The plastic door of a delivery robot is held at its lower corners by two hooks, but a guest can grip the middle of its lower edge and tug. This part stiffens that edge from inside.

Datum: the door's lower edge and centre line.
- Load: 50 N outward, at the middle of the edge. The edge may give 10 mm.
- Hooks: 201 mm to each side, fixed 31 and 67 mm above the edge.
- Door's inner face: flat for 140 mm to each side, then round the corners with a radius of 67 mm.
- Ribs on that face start 21 mm above the edge.
- A second door slides past 7 mm behind the face. A felt pad 2 mm thick is stuck on this part, and 1 mm of play must remain.
- No screws may show outside.
- A soft profile, 14 mm high and 6 mm deep, is stuck under the door's edge. The door's wall is only 3 mm thick, so this part must carry the profile's inner half.

3,000 a year, indoors.

Only 4 mm of depth is left once the felt and its play are taken off, so stiffness must come from the material. Steel is three times as stiff as aluminium at the same size. I take S355 flat bar, 4 × 20 mm, which fits under the ribs with 1 mm to spare, and zinc plate it. Its underside lies flush with the door's edge, so the soft profile sticks to both.

Taken as a beam between the hooks, 402 mm apart, the bar gives about 3 mm under 50 N. Its stress is 94 MPa (50 × 402 ÷ 4 ÷ 53 mm³), far below yield.

The bar is straight for 280 mm, then bends the easy way round both corners. Its outer face has the door's 67 mm radius, so it lies flat for bonding and needs no screws. Each bend turns 70 degrees, which brings the ends out to the hooks' width, so the door's plastic has to carry the load only a short way up to them.

The part in CadQuery (millimetres):

```python
"""Door brace. A flat bar bonded inside the upper door's lower edge, which carries a pull there to the two hooks.
The door's lower edge lies at z = 585, with the soft profile in the 14 below it, and its centre line at x = 0; outward is -y."""

import math
import cadquery as cq

WIDTH, DEPTH, CORNER, WALL, DRAFT = 420, 490, 70, 3, 0.6
SLOPE = math.tan(math.radians(DRAFT))
DOOR_EDGE_Y = -173
UPPER_DOOR_Z = (571, 923)
SOFT_H = 14
BRACE, BRACE_TURN = (4, 20), 70

BRACE_Z, BRACE_R = UPPER_DOOR_Z[0] + SOFT_H + BRACE[1] / 2, CORNER - WALL - BRACE[0] / 2


def brace_corner():
    """The centre of the upper door's left corner."""
    radius = CORNER - WALL
    y = -DEPTH / 2 + CORNER
    flank = WIDTH / 2 - WALL + (y - DOOR_EDGE_Y) * SLOPE
    return flank - radius / math.cos(math.radians(DRAFT)), y


corner = brace_corner()
inner, outer = BRACE_R - BRACE[0] / 2, BRACE_R + BRACE[0] / 2


def on_arc(radius, turn):
    """A point of the bend, turned from the bar's straight part."""
    angle = math.radians(turn - 90)
    return corner[0] + radius * math.cos(angle), corner[1] + radius * math.sin(angle)


brace = (
    cq.Workplane("XY", origin=(0, 0, BRACE_Z))
    .moveTo(0, corner[1] - outer)
    .lineTo(*on_arc(outer, 0))
    .threePointArc(on_arc(outer, BRACE_TURN / 2), on_arc(outer, BRACE_TURN))
    .lineTo(*on_arc(inner, BRACE_TURN))
    .threePointArc(on_arc(inner, BRACE_TURN / 2), on_arc(inner, 0))
    .lineTo(0, corner[1] - inner)
    .close()
    .extrude(BRACE[1] / 2, both=True)
    .mirror("YZ", union=True)
)

result = brace
```
